- Covers the back of a prosthetic forearm, so that it doesn't slide or knock when the wearer leans it on a table.
- Heights are from the wrist end, with the elbow axis at 305 mm.
- It lies on the forearm's curved back, which is about 75 mm wide and may be covered from 155 to 305 mm.
- A 27 mm finger wheel sits in the surface at 197 mm and must stay free to turn. It lies in a finger dish about 32 mm wide, which runs from 179 to 217 mm.
- A charging socket sits in one flank at 256 mm. Its nut reaches 19 mm behind the wrist's axis and must stay uncovered.
- At 281 mm, in the middle, the plastic has a small moulding stub.
- A screw at 154 mm must stay within reach of its key. One at 258 mm may be covered if it can be reached for service.
- Sweat, rain, sunlight and skin grease. It should add little mass or bulk under a sleeve.
- 1,500 a year.

Grip and weather point to EPDM rubber, pressed over a core of the forearm's own shape so that it lies flat without tension. Skin grease is its weak side: oils and fats swell and soften EPDM, so the pad must be washed with soap, and renewed once it swells. I keep the sheet at 1.6 mm, for the sake of sleeve and mass. Low pyramids, 0.4 mm high in staggered rows, give it bite on a table.

It runs from about 156 to 304 mm, so its edge stops at the rim of the lower screw's head and leaves the key's hexagon open. Glue holds it, since the curve gives no room for fasteners; with contact adhesive it can be peeled back to reach the upper screw.

The opening for the finger wheel is an oval, 35 mm wide and 45 mm high, centred at 197 mm, level with the wheel. It clears the wheel by 4 mm at the sides and 9 mm above and below. Centred 5 mm lower, its top edge would hang 3 mm over the finger dish, with nothing under it to glue to, just where a finger can peel it. At 197 mm the opening ends 2 mm past the dish. The cavity forms it, so no cutting follows. A recess 0.6 mm deep in the underside takes the moulding stub, which would otherwise lift the sheet.

CAD program (CadQuery, mm):

```python
"""Pad."""

import math
import cadquery as cq

SHELL_ROWS = [
    (0, -27, 27, 27, 0, 2, 2),
    (80, -27, 27, 27, 0, 2, 2),
    (105, -27.4, 27.5, 28, 0, 2, 2),
    (120, -28.7, 28.1, 29.4, 0, 2, 2),
    (135, -30.9, 28.8, 31.2, -1, 2.05, 2.05),
    (150, -33.1, 29.5, 33.1, -1.5, 2.1, 2.1),
    (180, -36.9, 31, 36.2, -2, 2.2, 2.2),
    (205, -38.5, 32.3, 37.5, -1.5, 2.22, 2.3),
    (220, -38.8, 33.3, 38.2, -0.5, 2.22, 2.45),
    (232, -38.8, 34.4, 38.6, 1, 2.22, 2.8),
    (250, -38.2, 36, 38.6, 2.5, 2.22, 3.1),
    (272, -36.8, 38, 38.6, 4.5, 2.22, 3.3),
    (286, -35.2, 39, 38.6, 6, 2.22, 3.4),
    (297, -32.6, 39.5, 38.3, 7, 2.15, 3.4),
    (308, -27.8, 40, 37.2, 8, 2, 3.4),
]
LOFT_STEP = 11
CORE_SLANT = 7  # degrees that the back leans forward at the moulding stub; tilts the recess to suit
SHELL_GATE = (-35.9, 0, 281)  # on the heel, under the pad
PAD_SHEET_T, PAD_STUD_H, PAD_STUD_R = 1.6, 0.4, 1.65  # a stud's radius is taken to the corners of its sunk foot
PAD_STUD_COLUMNS, PAD_STUD_ROWS = 32, 148  # staggered, counted over the forearm's whole back
PAD_EDGE = [(-27, 302), (-23, 295), (-20, 286.5), (-18.7, 272), (-19.5, 257), (-21, 240), (-23.5, 215), (-25.3, 190), (-26.5, 175), (-29, 165), (-32.5, 158.5)]
PAD_TOP, PAD_BOTTOM = (-35, 304), (-38, 155.5)
PAD_HOLE_Z, PAD_HOLE_W, PAD_HOLE_H = 197, 35, 45  # level with the finger wheel, and clear of its dish all round
PAD_RECESS_D, PAD_RECESS_DEPTH = 5, 0.6  # in its underside, over the vestige of the shell's gate
FAR = 120


def polar(r, angle, about=(0, 0)):
    return (about[0] + r * math.cos(math.radians(angle)), about[1] + r * math.sin(math.radians(angle)))


def outline(points):
    return cq.Face.makeFromWires(cq.Wire.makePolygon([cq.Vector(*p) for p in points], close=True))


def count_up_to(values, limit):
    """How many of the values are no greater than the limit."""
    return sum(value <= limit for value in values)


def section(z, back, front, half, mid, n_back, n_front):
    """One cross-section of the forearm: two superelliptic halves that meet at the widest line."""
    edges = []
    for reach, power in ((back - mid, n_back), (front - mid, n_front)):
        turns = [k * math.pi / 400 for k in range(401)]
        fine = [cq.Vector(mid + reach * (abs(math.sin(t)) ** (2 / power) if 0 < k < 400 else 0),
                          half * math.copysign(abs(math.cos(t)) ** (2 / power), math.cos(t)), z) for k, t in enumerate(turns)]
        run = [0]
        for a, b in zip(fine, fine[1:]):
            run.append(run[-1] + (b - a).Length)
        points = [fine[0]]
        for k in range(1, 12):
            s = run[-1] * k / 12
            i = count_up_to(run, s) - 1
            points.append(fine[i] + (fine[i + 1] - fine[i]) * ((s - run[i]) / (run[i + 1] - run[i])))
        points.append(fine[-1])
        ways = [cq.Vector(math.copysign(run[-1] / 12, way * reach), 0, 0) for way in (1, -1)]
        edges.append(cq.Edge.makeSpline(points, tangents=ways, parameters=list(range(13)), scale=False))
    return cq.Wire.assembleEdges(edges)


def even(rows, step=LOFT_STEP):
    """Rows at even steps in z, on curves that pass through the given ones without overshoot."""
    rates = [[(v - u) / (b[0] - a[0]) for u, v in zip(a, b)] for a, b in zip(rows, rows[1:])]
    slopes = [rates[0], *([2 * p * q / (p + q) if p * q > 0 else 0 for p, q in zip(a, b)] for a, b in zip(rates, rates[1:])), rates[-1]]
    heights, count, out = [r[0] for r in rows], round((rows[-1][0] - rows[0][0]) / step), []
    for i in range(count + 1):
        z = heights[0] + (heights[-1] - heights[0]) * i / count
        k = min(count_up_to(heights, z), len(rows) - 1) - 1
        h = heights[k + 1] - heights[k]
        t = (z - heights[k]) / h
        out.append([(1 + 2 * t) * (1 - t) ** 2 * a + t * (1 - t) ** 2 * h * p + t * t * (3 - 2 * t) * b + t * t * (t - 1) * h * q
                    for a, b, p, q in zip(rows[k], rows[k + 1], slopes[k], slopes[k + 1])])
    return out


def sections(rows, grow):
    return [section(z, back - grow, front + grow, half + grow, *rest) for z, back, front, half, *rest in rows]


def flowing(rows, grow=0):
    return cq.Solid.makeLoft(sections(even(rows), grow))


def pad_side():
    """The pad's stretch of the side view, right across the forearm."""
    return (
        cq.Workplane("XZ")
        .moveTo(*PAD_TOP)
        .spline([*PAD_EDGE, PAD_BOTTOM], includeCurrent=True)
        .lineTo(-FAR / 2, PAD_BOTTOM[1] - 5)
        .lineTo(-FAR / 2, PAD_TOP[1] + 5)
        .close()
        .extrude(FAR / 2)
        .mirror("XZ", union=True)
    )


def pad_recess():
    """Square to the shell's skin at its gate."""
    (x, z), floor = polar(1, 180 - CORE_SLANT), PAD_RECESS_D / 2
    out = cq.Vector(x, 0, z)
    return cq.Solid.makeCone(floor + 2 * PAD_RECESS_DEPTH, floor, 2 * PAD_RECESS_DEPTH,
                             cq.Vector(*SHELL_GATE) - out * PAD_RECESS_DEPTH, out)


def pad_stud():
    """A low pyramid, with its foot sunk into the sheet."""
    foot = [(*polar(PAD_STUD_R, angle), -PAD_STUD_H / 2) for angle in range(0, 360, 90)]
    faces = [outline(foot), *(outline([foot[k], foot[k - 1], (0, 0, PAD_STUD_H)]) for k in range(4))]
    return cq.Solid.makeSolid(cq.Shell.makeShell(faces))


def pad_stud_places():
    """Staggered rows on the upper half of the forearm's back, clear of the pad's edge and hole."""
    view = pad_side().solids().val()
    back = cq.Workplane(obj=flowing(SHELL_ROWS, PAD_SHEET_T)).faces("<X").val()
    u0, u1, v0, v1 = back._uvBounds()

    def on_pad(p):
        return math.hypot(p.y / PAD_HOLE_W, (p.z - PAD_HOLE_Z) / PAD_HOLE_H) > 0.5 and view.isInside(p)

    places = []
    for row in range(PAD_STUD_ROWS // 2, PAD_STUD_ROWS):
        for column in range(1, PAD_STUD_COLUMNS):
            u = u0 + (u1 - u0) * (column + (-1) ** row / 4) / PAD_STUD_COLUMNS
            v = v0 + (v1 - v0) * row / PAD_STUD_ROWS
            normal, point = back.normalAt(u, v)
            level = cq.Vector(-normal.y, normal.x, 0)  # along the row
            plane = cq.Plane(point, xDir=level, normal=normal)
            if all(on_pad(plane.toWorldCoords(polar(PAD_STUD_R, angle))) for angle in range(0, 360, 90)):
                places.append(cq.Location(plane))
    return places


ribs = sections(even(SHELL_ROWS, LOFT_STEP / 2), PAD_SHEET_T)
belts = [cq.Solid.makeLoft(ribs[k:k + 3]) for k in range(len(ribs) // 2, len(ribs) - 2, 2)]  # the sheet, belt by belt
hole = (
    cq.Workplane("YZ", origin=(0, 0, PAD_HOLE_Z))
    .ellipse(PAD_HOLE_W / 2, PAD_HOLE_H / 2)
    .extrude(-FAR / 2)
)
stud = pad_stud()
studs = [stud.moved(place) for place in pad_stud_places()]

pad = (
    cq.Workplane()
    .newObject(belts)
    .combine()
    .intersect(pad_side())
    .cut(hole)
    .cut(flowing(SHELL_ROWS))
    .cut(pad_recess())
    .union(cq.Workplane().newObject(studs))
)

result = pad
```
